A robot's cast base stands on a pedestal and has a round service opening in its floor. This part closes the opening, and a coil of cable lies on it.

- The opening is 390 mm across. Around it, facing down, is a machined seat 440 mm across and 4 mm deep.
- The seat has six M5 threads, evenly spaced on a 416 mm circle.
- The seat's face lies 12 mm above the pedestal's top. Nothing, screw heads included, may touch the pedestal.
- For service, the part must drop through a 446 mm hole in the pedestal.
- The braided coil, 27 mm thick and a few kilograms in weight, slides on the upper face whenever the robot turns.
- Dry hall with wood dust.
- 300 a year.

The cable needs a smooth floor, and the fitter needs a part that comes away downward. A flat disc does both. It is laser cut from 2 mm DC01 sheet and zinc plated against rust; 300 a year wouldn't repay a pressing tool.

The diameter is 436 mm. That leaves 2 mm all round in the seat and 5 mm all round in the pedestal's hole, and the disc still overlaps the rim of the opening by 23 mm. Six 5.5 mm holes match the threads, with 7 mm of metal outside each.

Height settles the rest. The sheet takes 2 mm and an M5 cap head 5 mm, so 5 of the 12 mm stay free. There are no ribs, folds or countersinks, so nothing stands up under the sliding braid.

The model, in CadQuery:

```python
"""Floor cover, drawn upside down: z = 0 is its upper face, which meets the seat, and Z points down to the pedestal."""

import cadquery as cq

CLEAR = {3: 3.4, 4: 4.5, 5: 5.5, 6: 6.6, 8: 9, 10: 11, 12: 13.5, 16: 17.5, 20: 22}

FLOOR_COVER_D = 436

# the harness's coil glides on it
result = (
    cq.Workplane("XY")
    .circle(FLOOR_COVER_D / 2)
    .polarArray(416 / 2, 0, 360, 6)
    .circle(CLEAR[5] / 2)
    .extrude(2)
)
```
